This axle passes through a wall of a rooftop cleaning robot, with a driven wheel on one side and a sprocket on the other. One in five carries a roller brush in the wheel's place. All positions are along the axle from the wall's outer face.

- Wheel hub: bore 15, 30 long, from -40 to -10, clamped endwise by a washer and M6 screw.
- Seal lip, for a 20 mm running surface, within 0 to 7.
- Bearings 15 x 32 x 9 at 9 to 18 and 26 to 35, pressed on, with a loose spacer between.
- A ring for the second seal, bore 14.98, from 35 to 46, pressed on.
- Sprocket: bore 15, 46 to 64, teeth at 47.4, clamped like the wheel. On the brush's axle it is turned round, with its teeth at 62.6.
- Hub and sprocket are driven by keys 5 x 5 x 16.
- Torque 8.5 N m, 17 at peak; the chain loads the axle with up to 1,600 N. With the brush it is 8 N m at peak, and 450 N.
- Rain and dust; 1,500 a year.

A seal runs directly on this axle outdoors, so it must not rust. I turn it from 303 stainless, which cuts freely.

A 20 mm collar from -10 to 9 does three jobs: running surface for the seal, stop for the wheel and stop for the first bearing. From 9 to 44 the seat is 15.01, tight for the bearings and the seal's ring. Both ends are 14.97, so hub and sprocket slide on by hand, and the bearings pass the tail freely before they meet their seat.

Each end stops 0.5 mm short of its hub or sprocket, so the washer clamps that part and not the axle. Both ends are tapped M6, 16 deep. Key seats 3 deep are milled at -25 and 54.5.

At the peak, 1,600 N acts 17 mm beyond the outer bearing's middle. That is 27 N m, or 82 MPa in bending, with 26 MPa of shear from the torque. The brush's chain runs 32 mm beyond that middle, but its 450 N make only 14 N m.

The model, in CadQuery:

```python
"""Short axle."""

import cadquery as cq

PITCH = {3: 0.5, 4: 0.7, 5: 0.8, 6: 1, 8: 1.25, 10: 1.5, 12: 1.75}
LEAD_IN = 0.5
HUB_BORE_L = 30
AXLE_D, SEAT_D, SLIP_D, COLLAR_D, COLLAR_OUT, END_GAP = 15, 15.01, 14.97, 20, 10, 0.5
BEARING_W = 9
SPACER_L, SEAL_SPACER_L, SPROCKET_W, SPROCKET_KEY, FIRST_BEARING = 8, 11, 18, 8.5, 9
SECOND_BEARING = FIRST_BEARING + BEARING_W + SPACER_L
BORE_DEPTH = SECOND_BEARING + BEARING_W
NEAR_SEAT = BORE_DEPTH + SEAL_SPACER_L
SEAT_END = NEAR_SEAT - 2  # the k6 seat runs on under the seal's spacer
FAR_SEAT = NEAR_SEAT + SPROCKET_W
END_TAP = 16
END_DRILL = 20
KEY_W = 5
KEY_L = 16
KEY_SEAT = 3
NOSE_KEY = -COLLAR_OUT - HUB_BORE_L / 2
AXLES = {  # where its stack ends, and the middles of its keys
    "Idle axle": (NEAR_SEAT, [NOSE_KEY]),
    "Short axle": (FAR_SEAT, [NOSE_KEY, NEAR_SEAT + SPROCKET_KEY]),
    "Long axle": (FAR_SEAT + SPROCKET_W, [NOSE_KEY, FAR_SEAT + SPROCKET_KEY]),
    "Through axle": (FAR_SEAT + HUB_BORE_L, [NOSE_KEY, NEAR_SEAT + SPROCKET_KEY, FAR_SEAT + HUB_BORE_L / 2]),
}


def profile(*points):
    """Half the section of a round piece, as (radius, z)."""
    return cq.Workplane("XZ").polyline(points).close()


def key_outline(middles):
    return (
        cq.Workplane("YZ")
        .workplane(offset=AXLE_D / 2 - KEY_SEAT)
        .pushPoints([(0, z) for z in middles])
        .slot2D(KEY_L, KEY_W, 90)
    )


def tapped(d, thread, drilled):
    """A blind tapped hole that runs from the origin toward -z."""
    core = (d - PITCH[d]) / 2
    return profile(
        (0, 0), (d / 2, 0), (d / 2, -thread), (core, -thread), (core, -drilled), (0, -drilled - 0.6 * core)
    ).revolve(360, (0, 0, 0), (0, 1, 0))


AXLE_NOSE = -COLLAR_OUT - HUB_BORE_L + END_GAP
kind = "Short axle"

stack, keys = AXLES[kind]
end, slip, seat, collar = stack - END_GAP, SLIP_D / 2, SEAT_D / 2, COLLAR_D / 2
end_hole = tapped(6, END_TAP, END_DRILL)

result = (
    profile(
        (0, AXLE_NOSE), (slip - LEAD_IN, AXLE_NOSE), (slip, AXLE_NOSE + LEAD_IN), (slip, -COLLAR_OUT),
        (collar - LEAD_IN, -COLLAR_OUT), (collar, LEAD_IN - COLLAR_OUT),
        (collar, FIRST_BEARING - 2 * LEAD_IN), (collar - LEAD_IN, FIRST_BEARING),
        (seat, FIRST_BEARING), (seat, SEAT_END), (slip, SEAT_END),
        (slip, end - LEAD_IN), (slip - LEAD_IN, end), (0, end),
    )
    .revolve(360, (0, 0, 0), (0, 1, 0))
    .cut(key_outline(keys).extrude(KEY_W))
    .cut(end_hole.translate((0, 0, end)))
    .cut(end_hole.rotate((0, 0, 0), (1, 0, 0), 180).translate((0, 0, AXLE_NOSE)))
)
```
